A bench robot hangs from a beam on two hollow posts at the back of its base. This part closes one post. Its neighbours are mild steel sheets: a side plate, a rear wall, the base's deck and the beam. Datum: the corner where deck, rear wall and side plate meet, with distances forward, inward and up.

- The side plate, 3 thick, ends 121 forward. The rear wall is 2 thick. The beam's underside is 588 up.
- A feeder to clear begins 85 inward.
- Cables drop through a beam opening, 80 x 28, centred 64 forward and 35 inward.
- Two leads leave through grommets for 16 mm holes, both 48 up: one forward, 37 inward; one inward, 58 forward.
- 6 mm braces meet the post's front: at the beam 57 to 63 inward, at the deck 0 to 6.
- Load: 225 N down and 45 N m forward, with little flexing.
- 150 a year, dry rooms.

The post has to be stiff and still hold cables, so it becomes a closed box. The side plate and rear wall already give two walls. One folded sheet gives the other two and saves a long corner weld.

I use 2 mm S235, which welds to its neighbours. The front is 67 mm wide and flush with the side plate's edge. The inner wall runs 121 mm back to the rear wall. That encloses the cable opening and stays 18 mm clear of the feeder. With a 3 mm side plate, the box has I of about 1.7 × 10⁶ mm⁴, so 45 N m causes less than 2 MPa.

The fold has an outer radius of 4 mm. The front is therefore flat up to 63 mm inward, just where the upper brace ends. Both 16 mm lead holes are laser cut in the flat sheet. The part is powder coated with the welded frame.

The model, in OpenSCAD:

```openscad
// Near upright. x runs forward, y inward and z up; the datum corner lies at (2, -247, 56).

$fn = 96;

SHEET = 2;
PLATE = 3;
HALF_WIDTH = 250;
INNER = HALF_WIDTH - PLATE;
DECK_Z = 56;
COLUMN_DEPTH = 123;
UPRIGHT_Y = 180;
BEAM_BOTTOM = 644;
DUCT_Z = 104;
DUCT_HOLE = 16;
FEEDER_Y = 99;
FEEDER = [280, 192];
PLUG_OUT = 15;
FEEDER_LEAD_Y = FEEDER_Y + FEEDER[1] / 2 + PLUG_OUT;
VIBRATOR_X = 60;
eps = 0.01;

// The area behind one skin of the sheet, inset from the outer skin and
// run past the sheet's two ends by over.
module behind_skin(inset, over = 0) {
    hull() {
        polygon([
            [SHEET - over, -UPRIGHT_Y - inset],
            [SHEET - over, -INNER - over],
            [COLUMN_DEPTH - inset, -INNER - over]
        ]);
        translate([COLUMN_DEPTH - 2 * SHEET, -UPRIGHT_Y - 2 * SHEET])
            circle(r = 2 * SHEET - inset);
    }
}

// Sheet bent at an inner radius of one thickness.
module folded() {
    translate([0, 0, DECK_Z])
        linear_extrude(height = BEAM_BOTTOM - DECK_Z)
            difference() {
                behind_skin(0);
                behind_skin(SHEET, eps);
            }
}

module bore(d, depth) {
    translate([0, 0, -eps])
        cylinder(d = d, h = depth + 2 * eps);
}

difference() {
    folded();

    // the feeder's lead
    translate([COLUMN_DEPTH, -FEEDER_LEAD_Y, DUCT_Z])
        rotate([0, -90, 0])
            bore(DUCT_HOLE, SHEET);

    // the vibrator's lead
    translate([VIBRATOR_X, -UPRIGHT_Y, DUCT_Z])
        rotate([90, 0, 0])
            bore(DUCT_HOLE, SHEET);
}
```
